Close the outer end of a forklift's front wheel hub, so that the grease stays on the bearings and floor dirt stays out; 300 are needed a year. The hub's flat end face is 156 mm across with a 112 mm mouth, and has three M6 threads, 14 mm deep, equally spaced on a 138 mm circle. The axle end, 55 mm across, stands 3.3 mm out of that face and doesn't turn with the wheel, and nothing may stand further than 32 mm from the face, where the tyre's side begins and pallets and door frames scrape past.

The cap turns with the wheel round a still axle, so it must bridge the axle end without touching it. A 100 mm recess, 14 mm deep, leaves 10.7 mm over the axle.

It is turned from a slice of 160 mm S235 bar. The shape is round, and 300 a year don't repay a pressing tool.

The flange is 156 mm across, like the hub, and 8 mm thick. It bears flat on the ring outside the 112 mm mouth, 22 mm wide all round. Three 6.6 mm holes take M6 x 20 screws, which leaves 12 mm of thread in the hub.

The raised middle is 122 mm across, which leaves room beside it for the screw heads. Its roof is 7 mm thick, to take a scrape without denting onto the axle, and its edge is bevelled. The whole cap is 21 mm high, so it stays 11 mm inside the tyre's side. It is painted except where it must stay bare.

CAD program (build123d, mm):

```python
"""Hub cap."""

from math import cos, radians, sin, tan
from build123d import *

CLEAR = {3: 3.4, 4: 4.5, 5: 5.5, 6: 6.6, 8: 9, 10: 11, 12: 13.5, 16: 17.5, 20: 22}
CAP_PCD = 138
CUT = Mode.SUBTRACT


def rounded_edges(corners, closed=True):
    """Lines and arcs through corners (u, v), or (u, v, radius) where one is rounded."""
    points, runs = [Vector(*c[:2]) for c in corners], []
    for k, (p, c) in enumerate(zip(points, corners)):
        if len(c) > 2 and c[2]:
            a, b = (points[k - 1] - p).normalized(), (points[(k + 1) % len(points)] - p).normalized()
            half = radians(a.get_angle(b)) / 2
            runs.append((p + a * (c[2] / tan(half)), p + (a + b).normalized() * (c[2] / sin(half) - c[2]), p + b * (c[2] / tan(half))))
        else:
            runs.append((p,))
    edges = []
    for run, after in zip(runs, runs[1:] + (runs[:1] if closed else [])):
        if len(run) > 1:
            edges.append(Edge.make_three_point_arc(*run))
        if (after[0] - run[-1]).length > 1e-6:
            edges.append(Edge.make_line(run[-1], after[0]))
    return edges


def outline(*corners):
    return Face(Wire(rounded_edges(corners)))


def disc(d, at=(0, 0)):
    return Pos(*at) * Face(Wire.make_circle(d / 2))


def circle(pcd, count, start=0, at=(0, 0)):
    turns = [radians(start + 360 * k / count) for k in range(count)]
    return [(at[0] + pcd / 2 * cos(t), at[1] + pcd / 2 * sin(t)) for t in turns]


def pad(faces, depth, plane=Plane.XY, mode=Mode.ADD):
    """Extrudes one sketch face or several from a plane; a negative depth goes against its normal."""
    faces = faces if isinstance(faces, list) else [faces]
    add([Solid.extrude(plane * f, plane.z_dir * depth) for f in faces], mode=mode)


def holes(d, points, depth, plane=Plane.XY):
    pad([disc(d, p) for p in points], depth, plane, CUT)


def spun(profile):
    """The solid of a half section, given as (diameter, z) or (diameter, z, radius)."""
    return Solid.revolve(Plane.XZ * outline(*[(p[0] / 2, *p[1:]) for p in profile]), 360, Axis.Z)


def turn(profile, plane=Plane.XY, at=(0, 0), mode=Mode.ADD):
    add(plane.location * Pos(*at) * spun(profile), mode=mode)


HUB_D = 156
HUB_CAP = [(100, 0), (HUB_D, 0), (HUB_D, 7), (HUB_D - 2, 8), (122, 8), (122, 17), (114, 21), (0, 21), (0, 14), (100, 14)]

with BuildPart() as p:
    turn(HUB_CAP)
    holes(CLEAR[6], circle(CAP_PCD, 3, 15), 8)

result = p.part
```
